Please design the body tube of a small electric actuator. It joins two end pieces, guides a sliding piston and stops it turning.

Datum is the rear end; the end pieces' shoulders stand 160 mm apart. Each enters 10 mm, with a 25.16 mm pilot for the first 2 mm and M25 x 1 from 4 to 10 mm.

The piston is 21 mm in diameter. Two opposite guide plates, 9 mm wide, have faces 10.9 mm from the axis, with 2.8 mm ribs that reach 11.65 mm. They travel between 16.6 and 129 mm, and are slid in from an end. Two magnets of 11 mm radius sit just ahead of the plates, a quarter turn from them, and must work switches outside the tube.

A nut with a 28.4 mm bore must pass over the outside. Thrust reaches 400 N and torque 0.3 N m. Dry, dusty hall; greased inside. 2,000 a year.

The guide faces run along the whole bore, so I put them in an extruded profile, drawn to size, in 6063-T6. Aluminium also lets the magnets' field through. The bore is 24 with two flats 22 across, which leaves the plates 0.1 a side. A 3 mm track along each flat takes the ribs, again with 0.1 a side, and carries the torque.

The outside is 27.5, so the nut passes. Three fine lines run along it.

Each sawn end is bored 25.2 for the pilot over 3 mm, threaded M25 x 1 to 11 mm and cleared to the 24 bore until 13 mm. A 2 mm cone then leads the plates onto the flats, which are whole from about 14.7 mm, before the plates' first position at 16.6.

The thinnest ring is at the pilot, 1.05 mm under the lines: 400 N over 95 mm² adds 4 MPa to its tightening. The tube is anodised against wear and handling.

The model, in CadQuery:

```python
"""Tube."""

import cadquery as cq

EDGE = 0.3  # broken edge
SPIGOT_THREAD = 25
PILOT_D = 25.2
TUBE_D, TUBE_L = 27.5, 160
TUBE_LINES, TUBE_LINE_W, TUBE_LINE_DEPTH = 3, 0.8, 0.1
TUBE_BORE, TUBE_AF, TRACK_W = 24, 22, 3  # flats, and the track along each, are drawn to H9
TUBE_PILOT_L, TUBE_TAP_L, TUBE_BORED_L, TUBE_RAMP_L = 3, 11, 13, 2
UPRIGHT = (True, True, False)


def tube_section():
    """The extruded profile: three fine lines outside, two guide flats inside, each with a track along its middle."""
    hollow = (
        cq.Workplane("XY")
        .box(TUBE_D, TUBE_AF, TUBE_L, centered=UPRIGHT)
        .union(cq.Workplane("XY").box(TRACK_W, TUBE_D, TUBE_L, centered=UPRIGHT))
        .intersect(cq.Workplane("XY").circle(TUBE_BORE / 2).extrude(TUBE_L))
    )
    profile = cq.Workplane("XY").circle(TUBE_D / 2).extrude(TUBE_L).cut(hollow)
    line = (
        cq.Workplane("XY")
        .polyline([
            (TUBE_D / 2 - TUBE_LINE_DEPTH, 0),
            (TUBE_D / 2 + TUBE_LINE_DEPTH, -TUBE_LINE_W),
            (TUBE_D / 2 + TUBE_LINE_DEPTH, TUBE_LINE_W),
        ])
        .close()
        .extrude(TUBE_L)
    )
    for i in range(TUBE_LINES):
        profile = profile.cut(line.rotate((0, 0, 0), (0, 0, 1), i * 360 / TUBE_LINES))
    return profile


end_bore = (
    cq.Workplane("XZ")
    .polyline([
        (0, 0),
        (PILOT_D / 2 + EDGE, 0),
        (PILOT_D / 2, EDGE),
        (PILOT_D / 2, TUBE_PILOT_L),
        (SPIGOT_THREAD / 2, TUBE_PILOT_L),
        (SPIGOT_THREAD / 2, TUBE_TAP_L),
        (TUBE_BORE / 2, TUBE_TAP_L),
        (TUBE_BORE / 2, TUBE_BORED_L),
        ((TUBE_AF - EDGE) / 2, TUBE_BORED_L + TUBE_RAMP_L),  # leads the guide plates onto the flats
        (0, TUBE_BORED_L + TUBE_RAMP_L),
    ])
    .close()
    .revolve(360, (0, 0), (0, 1))
)

tube = (
    tube_section()
    .cut(end_bore)
    .cut(end_bore.mirror("XY", (0, 0, TUBE_L / 2)))
)

result = tube
```
